- This part locates a drill gearmotor in the side of a combat robot and takes its wheel's loads.
- Datum: the wheel axis and the frame's outer side plane.
- Frame: two rails of steel tube, 25.4 mm square with 0.9 mm walls, above and below the axis. Their facing sides are 25.4 mm apart and their outer sides lie in the datum plane.
- Gearbox: a plastic nose 28.4 mm across with flats 22 mm apart, above and below. It runs 27.5 mm inward from the datum plane to a larger case. Its face has two holes for 2.9 mm thread-forming screws, 11 mm before and behind the axis.
- A 12 mm spindle comes out through the middle. A rotating hub, 15 mm across, ends 3.6 mm outside the plane.
- Loads: 790 N upward or rearward, 25.1 mm outside the plane; torque of 6.4 N m.
- A side blow on the wheel, 2600 N inward, isn't this part's to take: a ring behind the gearbox, screwed to the rails, holds it.
- The rails are welded by hand, true to 0.5 mm.
- Two a year.

The fit on the gearbox can't depend on the welded rails, so one piece carries the whole pocket. It is milled from S355 round bar and welded in. Its walls are only 1.1 to 1.6 mm thick and the heat could draw them in by more than the play, so it is welded with a mandrel in the pocket.

The pocket follows the nose with 0.1 mm of play a side: 28.6 mm round and 22.2 mm over flats. The flats take the torque. Its 25.4 mm depth resists the overhung wheel: the flats see about 27 MPa at the ends in a landing. Reliefs of 5 mm radius clear the nose's four corners, which an end mill couldn't cut sharp.

Outside, the sleeve is 31.75 mm with flats 25.4 mm apart, so it spaces the rails. A 38.1 mm flange lies on their outer sides and sets the depth.

The floor is 2.5 mm thick, which leaves 1.1 mm to the hub. It has a 14 mm hole for the spindle and two 3.4 mm holes for the screws that draw the nose home. A 0.4 mm chamfer leads the nose in.

The model, in CadQuery:

```python
"""Gearbox seat. One pocket takes the drive's torque, weight and fore-and-aft blows. Its outer flats space the two rails, and its flange lies on their sides."""

import math
import cadquery as cq

HEIGHT = 76.2  # over the tubes
TUBE = 25.4
NECK_DIAMETER = 28.4
NECK_FLATS = 22
NECK_SCREW_RADIUS = 11
SEAT_FLANGE, SEAT_FLOOR = 38.1, 2.5
SEAT_DIAMETER, SEAT_PLAY, SEAT_RELIEF, SEAT_BORE, LEAD_IN = 31.75, 0.1, 5, 14, 0.4  # the play is each side of the gearbox's nose
M3_HOLE = 3.4


def polar(radius, angle):
    return radius * math.cos(math.radians(angle)), radius * math.sin(math.radians(angle))


def double_d(diameter, flats):
    radius, y = diameter / 2, flats / 2
    x = math.sqrt(radius**2 - y**2)
    return (
        cq.Workplane("XY")
        .moveTo(-x, -y)
        .lineTo(x, -y)
        .threePointArc((radius, 0), (x, y))
        .lineTo(-x, y)
        .threePointArc((-radius, 0), (-x, -y))
        .close()
    )


def seat_pocket():
    """The section of the gearbox's nose with its play, and a relief for each of its four corners."""
    radius, flat = NECK_DIAMETER / 2 + SEAT_PLAY, NECK_FLATS / 2 + SEAT_PLAY
    angle = math.degrees(math.asin(flat / radius))
    centre = cq.Vector(*polar(radius, angle)) - cq.Vector(*polar(SEAT_RELIEF, (angle + 90) / 2))
    reliefs = (
        cq.Workplane("XY")
        .rarray(2 * centre.x, 2 * centre.y, 2, 2)
        .circle(SEAT_RELIEF)
        .extrude(-TUBE)
    )
    return double_d(2 * radius, 2 * flat).extrude(-TUBE).union(reliefs)


seat = double_d(SEAT_DIAMETER, HEIGHT - 2 * TUBE).extrude(-TUBE).cut(seat_pocket())
seat = seat.newObject(seat.faces("<Z").val().innerWires()).edges().chamfer(LEAD_IN)

flange = (
    cq.Workplane("XY")
    .circle(SEAT_FLANGE / 2)
    .circle(SEAT_BORE / 2)
    .pushPoints([(NECK_SCREW_RADIUS, 0), (-NECK_SCREW_RADIUS, 0)])
    .circle(M3_HOLE / 2)
    .extrude(SEAT_FLOOR)
)

result = seat.union(flange)
```
